This last gear of a robot's wheel drive also carries the wheel. It turns both ways at 86 rpm, with up to 0.6 N m and 14 N of wheel load.

Axial positions are in mm from the gear case's outer face, positive into the case. The driving pinion has 13 teeth of module 0.7, shifted +0.3, at 19.25 centre distance, and spans 3.0 to 9.7; a larger wheel on its shaft passes over this part from 9.7 up. A 688 bearing (8 bore) sits from -3.7 to 1.3. The cover offers a 6.25 bore from 9.4 to 15.2. The wheel hub seats at -6.5 and has a hole 7.5 in diameter, 5.7 across two flats and 7.2 deep. Both are sizes at the mouth: with their draft, the cover's bore narrows to 6.13 and the hub's hole to 5.55 across the flats. A 2.9 x 9.5 thread-forming screw goes through the 2.1 mm floor of the hub's hole into this part. The hub must be removable. The case is greased and closed; 100,000 a year.

Gear and shaft are one acetal moulding, which saves a steel shaft and the joint that would carry 0.6 N m. Acetal runs well in grease and in a plain bore.

The gear has 42 teeth, shifted -0.3 to suit the pinion, and is 5.9 mm wide. The tooth force is 600 / 14.7 = 41 N. With a form factor of 0.35 the root sees 41 / (5.9 x 0.7 x 0.35) = 28 MPa, against a yield of about 65. Recesses on both sides leave a 2.3 mm web, so the part cools evenly.

The bearing seat tapers from 7.98 to 8.08 mm and grips the inner ring. The far journal, about 6 mm, runs in the cover. Two flats drive the hub. They are 5.6 mm apart at its seat and, with their draft, 5.45 at the tip, so they keep 0.1 mm of play all along its narrowing hole. Taking only the 5.6 mm circle inside them, torsion is about 18 MPa.

The shaft is cored from the inner end. A pilot hole in the outer end takes the screw that holds the wheel.

The model, in build123d:

```python
"""Axle gear."""

import math
from build123d import *

DRAFT = 0.6  # degrees, on moulded walls
LEAN = math.tan(math.radians(DRAFT))
pilot = 2.3
final_m = 0.7
final_teeth = 42


def polar(r, angle, about=(0, 0)):
    return about[0] + r * math.cos(math.radians(angle)), about[1] + r * math.sin(math.radians(angle))


def outline(points, r=0):
    """A polygon in the XY plane; a third number, or r, rounds a corner."""
    if sum(a[0] * b[1] - b[0] * a[1] for a, b in zip(points, [*points[1:], points[0]])) < 0:
        points = points[::-1]
    face = Face(Wire.make_polygon([p[:2] for p in points]))
    for p in points:
        if radius := p[2] if len(p) > 2 else r:
            face = face.fillet_2d(radius, [face.vertices().sort_by_distance((*p[:2], 0))[0]])
    return face


def oblong(w, h, x=0, y=0, r=0):
    return outline([(x - w / 2, y - h / 2), (x + w / 2, y - h / 2), (x + w / 2, y + h / 2), (x - w / 2, y + h / 2)], r)


def teeth(module, count, pinion=False):
    """Involute teeth at 20 degrees, shifted +0.3 on a pinion and -0.3 on its wheel. A pinion's tooth points to -x, a wheel's gap to +x."""
    shift, pressure, backlash = 0.3 if pinion else -0.3, math.radians(20), 0.08 * module
    pitch = module * count / 2
    base, tip, root = pitch * math.cos(pressure), pitch + module * (1 + shift), pitch - module * (1.25 - shift)
    involute = lambda a: math.tan(a) - a
    half = lambda r: math.degrees((math.pi / 2 + 2 * shift * math.tan(pressure) - backlash / module) / count + involute(pressure) - involute(math.acos(min(base / r, 1))))
    edges, step = [], 360 / count
    for k in range(count):
        a = k * step + (180 if pinion else step / 2)
        rise, fall = ([polar(r, a + s * half(r)) for r in (root, (max(root, base) + tip) / 2, tip)] for s in (-1, 1))
        edges += [Edge.make_three_point_arc(*rise), Edge.make_line(rise[2], fall[2]), Edge.make_three_point_arc(*fall[::-1]), Edge.make_line(fall[0], polar(root, a + step - half(root)))]
    return Face(Wire(edges))


def prism(face, z0, z1, draft=DRAFT):
    """The sketch at z0, extruded to z1; it narrows on the way by the draft."""
    solid = Solid.extrude(face.moved(Pos(0, 0, z0)), (0, 0, z1 - z0))
    walls = [f for f in solid.faces() if abs(f.normal_at().Z) < 0.01]
    return solid.draft(walls, Plane((0, 0, z0), z_dir=(0, 0, z1 - z0)), draft) if draft else solid


def boss(d, root, tip, at=(0, 0)):
    """A drafted round of diameter d at its tip: a boss, or the pin that cores a hole."""
    return Solid.make_cone(d / 2 + LEAN * abs(tip - root), d / 2, abs(tip - root), Plane((*at[:2], root), z_dir=(0, 0, tip - root)))


def pilot_hole(d, mouth, end, at=(0, 0), lean=LEAN):
    """A cored hole for a thread-forming screw or, without lean, for a pressed pin, with its lead-in."""
    way = math.copysign(1, end - mouth)
    return turned([(0, mouth), (d / 2 + 0.35, mouth), (d / 2, mouth + 0.35 * way), (d / 2 - lean * abs(end - mouth), end), (0, end)], at)


def turned(profile, at=(0, 0)):
    """A profile of (r, z) revolved about an upright axis."""
    return Solid.revolve(Plane.XZ * outline(profile), 360, Axis.Z).moved(Pos(*at))


def cut(*features):
    add(list(features), mode=Mode.SUBTRACT)


def two_flats(d, flats):
    return (Face(Wire.make_circle(d / 2)) & oblong(d + 1, flats)).face()


with BuildPart() as gear:
    extrude(teeth(final_m, final_teeth).moved(Pos(0, 0, 3.3)), amount=5.9)
    cut(turned([(4.8, 3.3), (11.4, 3.3), (11.2, 5.1), (5, 5.1)]), turned([(4.6, 9.2), (11.4, 9.2), (11.2, 7.4), (4.8, 7.4)]))
    add(turned([(0, -6.5), (3.7, -6.5), (3.965, -6.2), (4.04, 1.3), (4.8, 1.3), (4.8, 4), (3.08, 4), (2.97, 14.6), (2.6, 15), (0, 15)]))
    add(prism(two_flats(7.4, 5.6), -6.5, -13.5))
    cut(boss(3, 15, -1.5), pilot_hole(pilot, -13.5, -3))

result = gear.part
```
